Please design the standing axle on which one conveyor roller turns. It is fixed at one end only, welded to a flat on a steel hub, and rises 10 degrees outward. 400 a year.

Distances run outward from the hub's flat:
- locating socket in the flat, 20 mm in diameter, 8 deep
- roller, 130 mm in diameter, from 16 to 771
- seal shield, 46 mm bore, pressed on from 16 to 34; its back needs a shoulder
- bearings 6009 (45 × 75 × 16) at 34 to 50 and 737 to 753; their inner rings slide on from the outer end
- end cap, bored 45.05 for its first 8 mm, from 754; its web is 10 mm thick
- the cap is held by an M16 screw, 35 mm under its head, and kept from turning by a 5 × 16 mm spring pin, 16 mm off the axis and standing out 3.5

Belt and roller put 573 N on each bearing. The bearings dislike tilt: keep it under 10 minutes of arc.

Tilt, not strength, sets the diameter. With a 44 mm solid bar the outer load bends the arm 573 × 703³ / (3 × 210,000 × 184,000) = 1.7 mm between bearings, or 8 minutes of arc at the inner one. Stress at the start of the 44 mm length is about 50 N/mm².

I turn it from S355, which welds without fuss. A 50 mm collar fills the 16 mm between hub and roller. It has a 6 mm weld bevel on one face and is the shield's shoulder on the other. A 19.9 mm spigot centres it for welding.

From there every diameter steps down or stays clear for parts sliding on: 46.04 mm to grip the shield, 44.98 for the bearings, and 44 between the seats. The outer seat runs on to the arm's end at 762, where it centres the cap. The end has an M16 thread, 32 mm deep, and a 5 mm hole, 12.5 deep, for the spring pin.

The model, in FreeCAD:

```python
"""Arm, pointing outward along Z. The hub's flat is at z = 12, so each z is 12 more than the distance from the flat."""

import FreeCAD as App
import Part
from FreeCAD import Vector

WELD_GAP = 0.1
HUB_FLAT = 12
ROLLER_L = 755
ROLLER_AT = 28
LEAD_IN_L = 1.5
BEARING_BORE = 45
BEARING_AT = 18
SPIGOT_D = 20
SPIGOT_L = 7
COLLAR_D, WELD_BEVEL = 50, 6  # the bevel is welded full and capped with a 4 mm fillet
SHIELD_BORE, SHIELD_PRESS, SHIELD_SEAT_L = 46, 0.04, 16
ARM_D, SEAT_L, SEAT_RAMP, SHOULDER_R, END_PLAY = 44, 20, 3, 0.8, 1
ARM_THREAD = 16
ARM_TAP_L = 32
ARM_DRILL_L = 40
CAP_RECESS = 8
SEAT_D = BEARING_BORE - 0.02  # the standing inner rings slide on
DOWEL_D = 5
DOWEL_R = 16
DOWEL_IN_ARM = 12.5
CAP_AT = ROLLER_AT + ROLLER_L - BEARING_AT + END_PLAY
ARM_END = CAP_AT + CAP_RECESS
CHAMFER = 1
M16_PITCH = 2


def rims(part, *places):
    """The round edges at the given (diameter, z)."""
    return [e for e in part.Edges if isinstance(e.Curve, Part.Circle) for d, z in places
            if abs(2 * e.Curve.Radius - d) < 0.01 and abs(e.Curve.Center.z - z) < 0.01]


def stepped(*lengths):
    """The (radius, z) outline of a shaft from its (diameter, start, end); a gap between two lengths is a ramp."""
    return [(d / 2, z) for d, start, end in lengths for z in (start, end)]


ARM_PROFILE = stepped(
    (SPIGOT_D - WELD_GAP, HUB_FLAT - SPIGOT_L, HUB_FLAT),
    (COLLAR_D, HUB_FLAT, ROLLER_AT),
    (SHIELD_BORE + SHIELD_PRESS, ROLLER_AT, ROLLER_AT + SHIELD_SEAT_L),
    (SEAT_D, ROLLER_AT + SHIELD_SEAT_L + LEAD_IN_L, ROLLER_AT + BEARING_AT + SEAT_L),
    (ARM_D, ROLLER_AT + BEARING_AT + SEAT_L + SEAT_RAMP, CAP_AT - SEAT_L - SEAT_RAMP),
    (SEAT_D, CAP_AT - SEAT_L, ARM_END))

outline = [(0, HUB_FLAT - SPIGOT_L), *ARM_PROFILE, (0, ARM_END), (0, HUB_FLAT - SPIGOT_L)]
profile = Part.Face(Part.makePolygon([Vector(r, 0, z) for r, z in outline]))
arm = profile.revolve(Vector(0, 0, 0), Vector(0, 0, 1), 360)
arm = arm.makeChamfer(WELD_BEVEL, rims(arm, (COLLAR_D, HUB_FLAT)))
arm = arm.makeChamfer(CHAMFER, rims(arm, (SPIGOT_D - WELD_GAP, HUB_FLAT - SPIGOT_L), (SEAT_D, ARM_END)))
arm = arm.makeFillet(SHOULDER_R, rims(arm, (SHIELD_BORE + SHIELD_PRESS, ROLLER_AT)))
arm = arm.cut(Part.makeCylinder((ARM_THREAD - M16_PITCH) / 2, ARM_DRILL_L, Vector(0, 0, ARM_END - ARM_DRILL_L)))
arm = arm.cut(Part.makeCylinder(ARM_THREAD / 2, ARM_TAP_L, Vector(0, 0, ARM_END - ARM_TAP_L)))
arm = arm.cut(Part.makeCylinder(DOWEL_D / 2, DOWEL_IN_ARM, Vector(0, DOWEL_R, ARM_END - DOWEL_IN_ARM)))

result = arm
Part.show(result)
```
